Six planets drive the output of a robot joint. Their pins are held at one end in the output flange. Design the part that holds the other ends and ties them back to the flange.

Datum: the axis, with z = 0 on the hard plate under the flange; everything here is below it.
- Pins: 6 mm, on 24 radius, every 60°, ending at z = −13.5.
- Planets: 17.6 across the tips, 10 long. A 0.3 washer at each end and 0.1 of play per side make 10.8 in all, from z = 0.
- Six M3 × 16 screws come from below on 27 radius, midway between the planets, into threads that start at z = 1.5 and are 5.5 deep.
- A fixed ring gear surrounds it, 62.7 inside.
- A carrier hub 37 across turns in the middle, and its rim, 40 across, lies at z = −14.3.

At peak each pin puts 890 N into this part, along its circle. Mass counts. 1,000 a year.

Plate and posts in one piece save a joint in the load path. I turn a cup from 7075 and mill six pockets 18.6 wide, which clear the planets by 0.5 a side. What remains between them is six wedge-shaped posts, widest at the outside, where the screws pass.

The posts are 10.8 high, so clamping them against the hard plate sets the planets' end play. The plate under them is 3 thick. The pins press on it with about 890 / (6 × 2.4) = 62 MPa. Their holes are 5.98, a press fit, with a countersink to lead them in. Overall height is 13.8, which leaves 0.5 to the carrier's rim.

The outside is 62 and the bore 38, with 0.35 and 0.5 of running gap. The bore comes within 2 of the pin holes, but the load runs along that edge.

Screw heads sink 4 deep, so they stay inside, and the screws reach 4.7 into the flange.

With friction alone the posts would slip on the flange at peak: the pins bring 6 × 890 N × 24 mm = 128 N m, while six M3 screws of class 12.9, at 3.8 kN each and a friction of 0.15, hold 6 × 3,800 N × 0.15 × 27 mm = 92 N m. So each post takes a hardened dowel, 2 × 10, on 23 radius in line with its screw, 4.5 deep in the post and 4 in the flange. Even without friction a dowel carries 930 N, or 930 / (2 × 4) = 116 MPa in the flange. The holes in the posts are reamed to 2 H7 and are 5 deep, so that no dowel holds its post off the hard plate; the thinnest wall beside them is 1, toward the bore.

I ask the flange's designer for six holes to match, 2 H7 and 4 deep, and the hard plate's designer for six of 2.2.

The part in build123d (millimetres):

```python
"""Output cage; z = 0 is its underside, 13.8 below the hard plate, and the posts point up."""

from math import cos, radians, sin
from build123d import *

SEAM = 0.3  # chamfer at the outside seams
LEAD = 0.4  # chamfer round the underside, at the bore and the outside
PIN_PRESS = 0.02  # pin holes are reamed so much under size
CLEARANCE = {2: 2.4, 2.5: 2.9, 3: 3.4}
OUT_M = 0.8
OUT_SUN = 40
OUT_PLANET = 20
OUT_ORBIT = OUT_M * (OUT_SUN + OUT_PLANET) / 2
PLANETS_3 = 6
OUT_FACE = 10
OUT_PIN = 6
SHIM = 0.3
END_PLAY = 0.1
SIDE = SHIM + END_PLAY  # from a planet's face to its carrier
CAGE_D, CAGE_BORE, CAGE_PLATE, POST_BORE, PLANET_SLOT = 62, 38, 3, 42, 18.6
CAGE_SCREW_R = 27
CAGE_SCREW = 3
CAGE_SINK_D = 6
CAGE_SINK = 4
CAGE_DOWEL_R, CAGE_DOWEL, CAGE_DOWEL_DEPTH = 23, 2, 5  # one dowel in each post, in line with its screw; it reaches 4.5 in
CAGE_SCREWS = [30 + 360 / PLANETS_3 * k for k in range(PLANETS_3)]
CAGE_H = CAGE_PLATE + OUT_FACE + 2 * SIDE
FROM_BELOW = (Align.CENTER, Align.CENTER, Align.MIN)


def polar(r, angle):
    return r * cos(radians(angle)), r * sin(radians(angle))


def circle_of(r, angles, z=0, under=False):
    """Places on a hole circle; under: the holes are entered from below."""
    return [Location((*polar(r, a), z), (180 if under else 0, 0, 0)) for a in angles]


def spaced(count, start=0):
    return [start + 360 / count * k for k in range(count)]


def half_section(*corners):
    """The (r, z) outline of a turned piece; a third number is the chamfer at that corner."""
    points = []
    for k, (r, z, *size) in enumerate(corners):
        for other in (corners[k - 1], corners[(k + 1) % len(corners)]) if size else ():
            way = Vector(other[0] - r, other[1] - z).normalized() * size[0]
            points.append((r + way.X, z + way.Y))
        if not size:
            points.append((r, z))
    return points


def section_face(points):
    with BuildSketch(Plane.XZ) as section:
        Polygon(*points, align=None)
    return section.sketch


CAGE_SECTION = half_section((CAGE_BORE / 2, 0, LEAD), (CAGE_D / 2, 0, LEAD), (CAGE_D / 2, CAGE_H, SEAM), (POST_BORE / 2, CAGE_H), (POST_BORE / 2, CAGE_PLATE), (CAGE_BORE / 2, CAGE_PLATE))

with BuildPart() as cage:
    revolve(section_face(CAGE_SECTION), Axis.Z)
    with Locations((0, 0, CAGE_PLATE)), PolarLocations(OUT_ORBIT, PLANETS_3):
        Box(PLANET_SLOT, PLANET_SLOT, CAGE_H, align=FROM_BELOW, mode=Mode.SUBTRACT)
    with Locations(*circle_of(OUT_ORBIT, spaced(PLANETS_3), CAGE_PLATE)):
        CounterSinkHole((OUT_PIN - PIN_PRESS) / 2, OUT_PIN / 2 + 0.25, counter_sink_angle=90)
    with Locations(*circle_of(CAGE_SCREW_R, CAGE_SCREWS, under=True)):
        CounterBoreHole(CLEARANCE[CAGE_SCREW] / 2, CAGE_SINK_D / 2, CAGE_SINK)
    with Locations(*circle_of(CAGE_DOWEL_R, CAGE_SCREWS, CAGE_H)):
        CounterSinkHole(CAGE_DOWEL / 2, CAGE_DOWEL / 2 + 0.25, depth=CAGE_DOWEL_DEPTH, counter_sink_angle=90)  # reamed H7

result = cage.part
```
